- Folding arm of a toy quadcopter, carrying a geared motor and rotor. 400,000 a year.
- Datum: hinge axis and arm underside; x to the rotor, angles anticlockwise from above.
- Hinge: 5 mm post, 5.1 mm high, ribs above it.
- Sprung 45° wedge, tip radius 0.4, free position 5.05 mm from the axis; it must hold at 194° and 87°.
- Shell walls stop the flanks 5.75 mm from the middle line; the shortest wall ends 5 mm out from the hinge. Worst push: 5 N at the rotor.
- Rotor axis x 71. Flanged bush, 3 × 2.5, flange 4 × 0.4 with its face at height 4.7, body upward. Wheel 14.8 across below it. The hub's sleeve, 4 across, reaches down to height 7.5. Blades sweep at 9.
- Motor axis x 62.45, face at height 2; keep it down.
- Cover from below: spigot 16.84 across; peg 3 × 1.8 at x 25, up to height 3.5; screws 1.4 × 5 at (61.4, ±7.1).
- Two leads with a 3.1 × 1.3 plug leave upward beside the hinge.

Leads, gears and motor all go in from below, so the arm is an ABS channel, open downward, with walls of 1 mm. That also moulds without a sliding core.

The 5 N push puts 355 N·mm on the hinge end. The flanks are 3.45 mm thick where the shortest wall strikes, and thin out to 1 mm by x 40.

The eye is 11.8 mm across and 5 mm high, with a 5.12 mm bore. Its two notches go in to 5.3 mm from the axis, short of the wedge's free position, so the wedge always presses and takes up the play. A 3.8 × 2.4 mm hole beside the bore passes the plug.

At the rotor a round pod 8 mm high stays under the blades. Its bore is 16.8 mm, 0.04 tight on the spigot, and so sets the cover in line. The bush sits in a six-sided hole where only the flats grip, which keeps the press force low. The peg's socket grips sideways only and leaves the length to the spigot. A rib ends 0.2 mm above the motor.

The part in CadQuery (millimetres):

```python
"""Arm B. Front left and rear right."""

import math
import cadquery as cq

THIN = 1.0
DRAFT, CORE_DRAFT = 1.0, 0.6
PILOT_D = 1.1
BUSH_GRIP = 0.07
PEG_GRIP = 0.04
SPREAD, FOLD = 30, 107  # open, from sideways; travel to the folded stop
ARM_L = 71
ARM_HALF = 5.75
ARM_H = 6.5
ROOT_H = 5
ARM_DRAFT = 4
ARM_STEP, ARM_RAMP = (17, 30, 19), (31, -43, 3.5)  # x, skew and slope: the wedge-shaped step at its foot, the ramp beyond it at its head
SLOT_SIZE, SLOT_FIRST, SLOT_PITCH, SLOT_ROW = (3, 1.5), 12.3, 5, 2.8
EYE_R = 5.9
POST_D = 5
POST_PLAY = 0.12
FLANKS = [(3.7, 3.45), (6.6, 3.45), (12, 1.9), (40, THIN)]  # x and thickness; the thick part meets the stops
LEAD_HOLE_AT, LEAD_HOLE, PEG_AT, PEG_SIZE = 5.2, (3.8, 2.4), 25, (3, 1.8)  # the hole passes the motor's plug
BUMP_AT = 196  # where the sprung wedge sits round the hinge, counted from sideways; the eye's drag there runs along its spring and cannot jam it either way
BUMP_R = 0.4
BUMP_FLANK = 45
NOTCH_DEPTH = 0.6
POD_R, POD_H, POD_WINDOW, POD_NOTCH, POD_BOSS_D = 9.4, 8, (4.3, 8, 44), 1.6, 5.6
LUG_AT, LUG_R, LUG_H = (-9.6, 7.1), 1.9, 4.5
MODULE = 0.3
PINION_TEETH = 9
GEAR_TEETH = 48
CENTRES = MODULE * (PINION_TEETH + GEAR_TEETH) / 2
MOTOR_TOP = 2
BUSH_D, BUSH_L, BUSH_FLANGE = 3, 2.5, (4, 0.4)
UPPER_BUSH = 4.7


def turned(x, y, angle):
    a = math.radians(angle)
    return x * math.cos(a) - y * math.sin(a), x * math.sin(a) + y * math.cos(a)


def rectangle(x0, x1, y0, y1, radius=0):
    return [(x0, y0, radius), (x1, y0, radius), (x1, y1, radius), (x0, y1, radius)]


def outline(corners, z=0):
    """A level outline through corners (x, y) or (x, y, radius), counterclockwise."""
    points = [cq.Vector(c[0], c[1]) for c in corners]
    turns = []
    for k, (p, c) in enumerate(zip(points, corners)):
        radius = c[2] if len(c) > 2 else 0
        back = (points[k - 1] - p).normalized()
        on = (points[(k + 1) % len(points)] - p).normalized()
        half = back.getAngle(on) / 2
        run = radius / math.tan(half)
        middle = p + (back + on).normalized() * (radius / math.sin(half) - radius)
        turns.append((p + back * run, middle, p + on * run, radius))
    start = turns[-1][2]
    plan = cq.Workplane("XY", origin=(0, 0, z)).moveTo(start.x, start.y)
    for a, middle, b, radius in turns:
        plan = plan.lineTo(a.x, a.y)
        if radius:
            plan = plan.threePointArc((middle.x, middle.y), (b.x, b.y))
    return plan.close()


def block(corners, z0, z1, draft=0):
    """An extrusion that has the outline at z0 and narrows toward z1."""
    solid = outline(corners, z0).extrude(abs(z1 - z0), taper=draft)
    return solid if z1 > z0 else solid.mirror("XY", (0, 0, z0))


def boss(at, d, z0, z1, draft=0):
    """A round boss or hole that is d across at z0 and narrows toward z1."""
    plane, h = cq.Plane((*at, z0), (0.6, 0.8, 0), (0, 0, z1 - z0)), abs(z1 - z0)
    if draft:
        solid = cq.Solid.makeCone(d / 2, d / 2 - h * math.tan(math.radians(draft)), h)
    else:
        solid = cq.Solid.makeCylinder(d / 2, h)
    return cq.Workplane(obj=solid.moved(cq.Location(plane)))


def pilot(at, z0, z1):
    """The drafted hole for a screw, with a chamfer at its mouth."""
    mouth = boss(at, PILOT_D + 0.4, z0, z0 + math.copysign(0.24, z1 - z0), 45)
    return boss(at, PILOT_D + 0.05, z0, z1, CORE_DRAFT).union(mouth)


def gripping_hole(at, across_flats, z0, z1, lead_in):
    """The six-sided seat of a round part; only its flats are tight."""
    seat = cq.Workplane("XY", origin=(*at, z0)).polygon(6, 2 * across_flats / math.sqrt(3)).extrude(z1 - z0)
    return seat.union(boss(at, across_flats + 2 * lead_in, z0, z0 + 1.2 * lead_in, 45))


def bump_plan(angle, depth):
    """A wedge that points at the hinge from this direction, and reaches so deep into the eye."""
    flank = math.radians(BUMP_FLANK)
    apex = EYE_R - depth - BUMP_R * (1 / math.cos(flank) - 1)
    return [(*turned(apex + run, side * run / math.tan(flank), angle), radius) for run, side, radius in ((0, 0, BUMP_R), (1.9, -1, 0), (1.9, 1, 0))]


def over_arm(depth=0):
    """All that lies above an arm's stepped top."""
    under = cq.Workplane("XY").box(120, 30, ARM_H - depth, centered=False).translate((-25, -15, 0))
    for (x, skew, slope), z in ((ARM_STEP, ROOT_H), (ARM_RAMP, ARM_H)):
        a = math.radians(slope)
        plane = cq.Plane((x, 0, z), normal=(*turned(-math.sin(a), 0, skew), math.cos(a)))
        under = under.cut(cq.Workplane(plane).workplane(offset=-depth).rect(300, 300).extrude(100))
    return block(rectangle(-20, 90, -10, 10), ROOT_H - depth, 20).cut(under)


def channel_plan(flanks, end):
    """The room between an arm's flanks."""
    half = [(x, ARM_HALF - wall) for x, wall in (*flanks, (end, THIN))]
    return [(x, -y) for x, y in half] + half[::-1]


def lug_plan(x):
    """The two screw lugs beside the motor, for a rotor axis at x."""
    u, v = LUG_AT
    half = [(x - 2, POD_R - 0.6, 0), (x + u - LUG_R, v + LUG_R, LUG_R - 0.1), (x + u - LUG_R - 0.6, ARM_HALF - 1, 0)]
    return half + [(a, -b, r) for a, b, r in reversed(half)]


def pod_windows():
    inner, outer, angle = POD_WINDOW
    window = (
        cq.Workplane("XY", origin=(0, 0, POD_H - 3))
        .moveTo(*turned(inner, 0, -angle / 2))
        .lineTo(*turned(outer, 0, -angle / 2))
        .threePointArc((outer, 0), turned(outer, 0, angle / 2))
        .lineTo(*turned(inner, 0, angle / 2))
        .threePointArc((inner, 0), turned(inner, 0, -angle / 2))
        .close()
        .extrude(4)
        .edges("|Z")
        .fillet(0.5)
    )
    pair = window.union(window.rotate((0, 0, 0), (0, 0, 1), 180))
    return pair.union(pair.rotate((0, 0, 0), (0, 0, 1), 90)).translate((ARM_L, 0, 0))


def pod_notches():
    """The two side windows run out through the pod's edge."""
    _, outer, angle = POD_WINDOW
    half = outer * math.sin(math.radians(angle / 2)) - 0.2
    notch = block(rectangle(ARM_L - half, ARM_L + half, outer - 2, POD_R + 1), POD_H + 0.1, POD_H - POD_NOTCH, 3)
    return notch.union(notch.mirror("XZ"))


def peg_slot(margin=0, radius=0):
    """The socket's outline, so much further out."""
    length = PEG_SIZE[0] / 2 + 0.4 + margin
    width = (PEG_SIZE[1] - PEG_GRIP) / 2 + margin
    return rectangle(PEG_AT - length, PEG_AT + length, -width, width, radius)


def make_arm_a():
    """Front right and rear left; it folds clockwise. Origin under the hinge, x toward the rotor."""
    pod, seat, motor = (ARM_L, 0), UPPER_BUSH + BUSH_FLANGE[1], ARM_L - CENTRES
    room = (
        block(channel_plan(FLANKS, ARM_L), 0, ARM_H, ARM_DRAFT)
        .cut(over_arm(THIN))
        .union(boss(pod, 2 * (POD_R - THIN), 0, POD_H - THIN, DRAFT))
    )
    pod_shell = boss(pod, 2 * POD_R, 0, POD_H, DRAFT).edges(">Z").chamfer(0.4)
    slots = (
        cq.Workplane("XY", origin=(ARM_L - SLOT_FIRST - 1.5 * SLOT_PITCH, 0, ARM_H - 1.5))
        .rarray(SLOT_PITCH, 2 * SLOT_ROW, 4, 2)
        .slot2D(*SLOT_SIZE)
        .extrude(2)
    )
    arm = (
        block(rectangle(0, ARM_L, -ARM_HALF, ARM_HALF), 0, ARM_H + 1, ARM_DRAFT)
        .cut(over_arm())
        .union(boss((0, 0), 2 * EYE_R, 0, ROOT_H, CORE_DRAFT))
        .union(pod_shell)
        .union(block(lug_plan(ARM_L), 0, LUG_H, DRAFT))
        .cut(room)
        .cut(slots)
        .cut(pod_windows())
        .cut(pod_notches())
    )
    for side in (1, -1):
        arm = arm.cut(pilot((ARM_L + LUG_AT[0], side * LUG_AT[1]), 0, LUG_H + 0.1))
    # Seat of the upper bush, and the rib that keeps the motor down
    arm = (
        arm.union(boss(pod, POD_BOSS_D + 1.2, UPPER_BUSH + BUSH_L, seat, 16))
        .cut(boss(pod, 4.6, POD_H, UPPER_BUSH + BUSH_L))  # room for the hub's sleeve
        .cut(gripping_hole(pod, BUSH_D - BUSH_GRIP, seat, POD_H + 1, 0.3))
        .union(block(rectangle(motor - 3.8, motor - 2.5, -1.6, 1.6), ARM_H - 0.5, MOTOR_TOP + 0.2, DRAFT))
    )
    # Socket for the cover's peg; it grips only sideways, and leaves the length to the spigot in the pod
    arm = (
        arm.union(block(peg_slot(1.15, 1), ARM_H - THIN, THIN, DRAFT))
        .cut(block(peg_slot(), THIN, THIN + 2.9))
        .cut(block(peg_slot(0.3), THIN, THIN + 0.36, 45))
    )
    # Eye, with the way out for the leads and the notches for open and folded
    lead_hole = cq.Workplane("XY", origin=(LEAD_HOLE_AT, 0, ROOT_H - 1.5)).slot2D(*LEAD_HOLE, 90).extrude(2)
    arm = (
        arm.cut(boss((0, 0), POST_D + POST_PLAY, 0, ROOT_H, CORE_DRAFT))
        .cut(boss((0, 0), POST_D + POST_PLAY + 0.6, 0, 0.4, 45))
        .cut(lead_hole)
    )
    for angle in (BUMP_AT - SPREAD, BUMP_AT - SPREAD + FOLD):
        arm = arm.cut(block(bump_plan(angle, NOTCH_DEPTH), ROOT_H, 0, CORE_DRAFT))
    return arm


result = make_arm_a().mirror("XZ")
```
